A stunt drone for children needs a lifting propeller that turns anticlockwise, seen from above. Two of its four rotors use this one, so 100,000 are needed a year. Heights are from the hub's foot.

- Shaft: 1.3 mm, with a short knurl, standing 5 mm above the hub's foot.
- It turns over a round opening of 39.6 mm radius and must stay inside its edge in plan view.
- Below it, a stem 5 mm across ends 0.5 mm under the hub, and the gear housing's top lies 6.85 mm under it.
- Thrust wanted: 43 g (0.42 N) at 14,900 rpm, from 3.2 mN m.
- A child must be able to pull it off and push on a new one, without tools.
- It will strike furniture and fingers, and should bend without splintering.

Blades that hit furniture call for polypropylene, which gives and springs back. Three blades reach a radius of 36.4 mm and leave 3.2 mm to the opening for bent tips and play.

The chord is widest, 11.5 mm, near the hub at a blade angle of 22 degrees, and falls to 3 mm at 14.5 degrees at the tip. A blade is 0.9 mm thick at most and 0.5 mm at its edges. Each carries 0.14 N at about 25 mm, which bends the narrow root to some 8 MPa; spin adds about 3 MPa. The thrust itself is an estimate to be tested.

All leading edges lie at one height, 3.6 mm above the hub's foot, and the blades slope down from there. Their lowest edge still clears the gear housing by nearly 6 mm. The bore is 1.28 mm wide and 5 mm deep, only 0.02 mm tight, so a hand can pull the propeller off.

The part in CadQuery (millimetres):

```python
"""Propeller A."""

import math
import cadquery as cq

LEAD_IN = 0.2
PROPELLER_TIGHT = 0.02
SHAFT_END_D = 1.3
HUB_R = 2.5
HUB_H = 6.2
HUB_BORE_DEPTH = 5
BLADES = 3
BLADE_EDGE_Z, PUSHER_EDGE_Z, BLADE_T, BLADE_EDGE_T = 3.6, 5.4, 0.9, 0.5
BLADE = [(1.2, 2.8, 30), (6, 7.6, 28), (11.5, 11.5, 22), (20, 10.3, 18.5), (30, 7.4, 16), (35, 5.4, 15), (36.4, 3, 14.5)]  # radius, chord, angle


def smooth(rows, count):
    """Rows at even steps on curves through the given ones that never overshoot them."""
    steps = [math.hypot(b[0] - a[0], max(abs(v - u) for u, v in zip(a[1:], b[1:]))) for a, b in zip(rows, rows[1:])]
    rates = [[(v - u) / h for u, v in zip(a, b)] for a, b, h in zip(rows, rows[1:], steps)]
    slopes = [rates[0], *([2 * p * q / (p + q) if p * q > 0 else 0 for p, q in zip(a, b)] for a, b in zip(rates, rates[1:])), rates[-1]]
    out = []
    for i in range(count):
        s, k = i * sum(steps) / (count - 1), 0
        while k < len(steps) - 1 and s > steps[k]:
            s, k = s - steps[k], k + 1
        t, h = s / steps[k], steps[k]
        out.append([(1 + 2 * t) * (1 - t) ** 2 * a + t * (1 - t) ** 2 * h * p + t * t * (3 - 2 * t) * b + t * t * (t - 1) * h * q
                    for a, b, p, q in zip(rows[k], rows[k + 1], slopes[k], slopes[k + 1])])
    return out


def bore(x, y, d, z0, z1, lead=LEAD_IN):
    """A hole from its mouth at z0 to z1, with a lead-in."""
    r, depth = d / 2, abs(z1 - z0)
    hole = (
        cq.Workplane("XZ")
        .polyline([(0, 0), (r + LEAD_IN, 0), (r, lead), (r, depth), (0, depth)])
        .close()
        .revolve(360, (0, 0, 0), (0, 1, 0))
    )
    mouth = cq.Plane(origin=(x, y, z0), xDir=(1, 0, 0), normal=(0, 0, z1 - z0))
    return cq.Workplane(obj=hole.val().moved(cq.Location(mouth)))


def blade_lines(hand, edge_z):
    """Radius, leading point and trailing point (y, z) of each blade section; hand 1 turns anticlockwise seen from above."""
    lines = []
    for r, chord, angle in smooth(BLADE, 14):
        wide, drop = chord * math.cos(math.radians(angle)), chord * math.sin(math.radians(angle))
        lines.append((r, (hand * wide / 2, edge_z), (-hand * wide / 2, edge_z - drop)))
    return lines


def blade_section(r, lead, trail):
    (ay, az), (by, bz), edge = lead, trail, BLADE_EDGE_T / 2
    back = (ay * 0.6 + by * 0.4, az * 0.6 + bz * 0.4 + BLADE_T - BLADE_EDGE_T + edge)
    return (
        cq.Workplane("YZ", origin=(r, 0, 0))
        .moveTo(ay, az + edge)
        .threePointArc(back, (by, bz + edge))
        .lineTo(by, bz - edge)
        .lineTo(ay, az - edge)
        .close()
        .val()
    )


hand = 1
pusher = False

prop = (
    cq.Workplane("XZ")
    .polyline([(0, 0), (HUB_R - 0.08, 0), (HUB_R, HUB_H / 2), (HUB_R - 0.08, HUB_H), (0, HUB_H)])
    .close()
    .revolve(360, (0, 0, 0), (0, 1, 0))
)
blade = cq.Workplane(obj=cq.Solid.makeLoft(
    [blade_section(*line) for line in blade_lines(hand, PUSHER_EDGE_Z if pusher else BLADE_EDGE_Z)]
))
for i in range(BLADES):
    prop = prop.union(blade.rotate((0, 0, 0), (0, 0, 1), i * 360 / BLADES))
prop = prop.cut(bore(0, 0, SHAFT_END_D - PROPELLER_TIGHT, *((HUB_H, HUB_H - HUB_BORE_DEPTH) if pusher else (0, HUB_BORE_DEPTH))))

result = prop
```
